Two of these hold the rear bumper bar of an outdoor robot, one at each side, so 120 are needed a year. Heights are from the floor, and distances run rearward from the centre line of an upright 30 mm square frame post. The post offers M8 threads in its outer side at heights of 130 and 175 mm. The bar is 25 mm square steel tube, centred at a height of 85 mm, with its front face at 191.5 mm. Between them hangs the body's skirt, whose lower edge is at a height of 100 mm and 120 mm back; it must not be touched. Nothing may hang lower than the bar. Each side takes 300 N forward when the robot backs into a wall, and 300 N upward when it is tipped back and lands on the bar. Hands reach here, and it gets wet.

The part has to drop from the post, pass under the skirt and reach the bar. All of that lies in one upright plane, so a flat plate does it: 6 mm S235, laser-cut, with no bend. It is welded to the bar and coated with it.

Under the skirt the plate is an arm 21 mm high, from 74 to 95 mm. That leaves 5 mm below the skirt and stays above the bar's underside. The upward load acts at most 141 mm behind the arm's root: 300 × 141 / (6 × 21² / 6) = 96 MPa, against 235.

Ahead of the skirt the plate widens along a slope up to the two bolts. Two 9 mm holes, 45 mm apart, stop it from turning on the post. Its free corners are rounded to 8 mm, and it is tumbled, because hands reach under the tail.

The model, in FreeCAD:

```python
"""Bumper stay. Passes under the skirt.

x runs rearward, with the post's centre line at x = 420; y is the height from the floor.
"""

import FreeCAD as App
import Part
from FreeCAD import Vector

CLEAR = {3: 3.4, 4: 4.5, 5: 5.5, 6: 6.6, 8: 9, 10: 11}  # clearance holes
FRAME_Y = 420
LUG_T = 6
BUMPER_TUBE = 25
BUMPER_Y = 624
BUMPER_Z = 85
BUMPER_BOLT_Z = (130, 175)


def plate(outline, thickness, rounded, radius, holes=()):
    """A flat piece: its outline, with some corners rounded, less round holes (x, y, diameter)."""
    flat = Part.Face(Part.makePolygon(outline + outline[:1])).extrude(Vector(0, 0, thickness))
    middles = [p + Vector(0, 0, thickness / 2) for p in rounded]
    corners = [e for e in flat.Edges if any(e.CenterOfMass.distanceToPoint(m) < 0.01 for m in middles)]
    flat = flat.makeFillet(radius, corners)
    for x, y, d in holes:
        flat = flat.cut(Part.makeCylinder(d / 2, thickness + 2, Vector(x, y, -1)))
    return flat


front, back, low, high = FRAME_Y - 16, BUMPER_Y - BUMPER_TUBE / 2, BUMPER_Z - 11, BUMPER_Z + 10
outline = [
    Vector(front, low, 0),
    Vector(back, low, 0),
    Vector(back, high, 0),
    Vector(FRAME_Y + 75, high, 0),
    Vector(FRAME_Y + 16, BUMPER_BOLT_Z[1] + 16, 0),
    Vector(front, BUMPER_BOLT_Z[1] + 16, 0),
]
rounded = [v for v in outline if v.x < back - 1]

result = plate(outline, LUG_T, rounded, 8, [(FRAME_Y, z, CLEAR[8]) for z in BUMPER_BOLT_Z])
Part.show(result)
```
